Sixteen a year are needed of a piece that ties two actuators, one behind the other, into a stiff hip or ankle block, working with a second one on the block's far side, 31 mm away; together they pass on 2.5 N m about the fore-aft axis. From the front actuator's axis, with x back and y toward the knee, the front case has M2 threads at x ±8, y 18 and 26, and the rear one, level with it, at x 26.6, 32.1, 37.1 and 42.6, y 8 and 24; a disc of 11 mm radius turns about the origin just above the surface, and a moving link sweeps past 4 mm above it. At the ankle a thin flat lead must also be tied down at x 53, y 20.

The pair takes the torque as opposite forces in the planes of the plates: 2.5 N m over 32.5 mm is 77 N each. That is little for flat sheet loaded on edge, so 1.5 mm 5052-H32 is enough, laser-cut with no folds.

Each case is held by two screws set diagonally, 18 mm apart in front and 23 behind, so that they resist turning as well as sliding. The space under the moving link decides the heads: 1.5 mm of plate and a low head of 0.8 leave 1.7 mm free. Over the front case its lower edge stays 13.5 mm from the axis, which clears the turning disc by 2.5. Behind the disc the plate drops to y 4 to reach the rear case's lower screw.

A lug 3.5 mm wide runs out at y 20 to hold the lead, with a wider head so that a cable tie can't slip off. Every plate has it, so one shape serves both sides, hip and ankle.

The model, in CadQuery:

```python
"""Tie plate. Joins the pitch servo to the roll servo behind it: x runs back, y toward the knee."""

import cadquery as cq

T = 1.5
FRAME_T = 2  # pelvis, forks, leg and knee links, claw
CORNER = 2
M2_CLEAR = 2.2
GRID = 8
NEAR, MID, FAR = 8, 18, 24  # rows of M2 inserts, from the shaft toward the tail
LAST = MID + GRID
ROLL_Y = 34.6
BRACKET_START = 13.5
BUS_D = 1.3
SENSOR_D = 2.4
POWER_D, FEEDER_D = 2.3, 3  # silicone wire, 18 AWG from the packs and 16 AWG to the hubs
TIE_SLOT_L = 3.5
TIE_BAR_MIN = 3.5
TIES = {  # the sheet's thickness, the cores side by side, and how many layers of them
    "Feeder tie": (T, [FEEDER_D] * 3, 1), "Hub tie": (FRAME_T, [FEEDER_D] * 3, 1), "Supply tie": (T, [POWER_D] * 2, 2), "Bracket tie": (T, [POWER_D] * 4, 1),
    "Hip tie": (FRAME_T, [BUS_D, POWER_D, POWER_D, SENSOR_D, BUS_D], 1), "Thigh tie": (FRAME_T, [BUS_D, SENSOR_D, BUS_D], 1), "Shank tie": (T, [BUS_D, SENSOR_D], 1), "Ankle tie": (T, [BUS_D], 1)}
TIE_BAR = {name: max(sum(cores), TIE_BAR_MIN) for name, (_, cores, _) in TIES.items()}
ANKLE_TIE_Y = 53
ANKLE_TIE_Z = 20

TIE_HOLES = [(-GRID, MID), (GRID, LAST), (ROLL_Y - GRID, NEAR), (ROLL_Y + GRID, FAR)]

plate = (
    cq.Workplane("XY")
    .polyline([(-12, BRACKET_START), (14, BRACKET_START), (ROLL_Y - 12, NEAR - 4), (ROLL_Y + 12, NEAR - 4), (ROLL_Y + 12, LAST + 4), (-12, LAST + 4)])
    .close()
    .extrude(T)
    .edges("|Z and (<X or >X or <Y)")
    .fillet(CORNER)
    .edges(cq.selectors.NearestToPointSelector((14, BRACKET_START, T / 2)))
    .fillet(4)
)

# a lug with a head, for the ankle's cable tie
lug_end = (ANKLE_TIE_Y + TIE_SLOT_L / 2, ANKLE_TIE_Z, 0)
lug = (
    cq.Workplane("XY")
    .box(GRID + TIE_SLOT_L, TIE_BAR["Ankle tie"], T, centered=(False, True, False))
    .translate((-GRID - TIE_SLOT_L, 0, 0))
    .translate(lug_end)
)
head = (
    cq.Workplane("XY")
    .box(2, TIE_BAR["Ankle tie"] + 3, T, centered=(False, True, False))
    .edges("|Z")
    .fillet(0.8)
    .translate(lug_end)
)

result = (
    plate.union(lug)
    .union(head)
    .faces(">Z")
    .workplane(origin=(0, 0, T))
    .pushPoints(TIE_HOLES)
    .hole(M2_CLEAR)
)
```
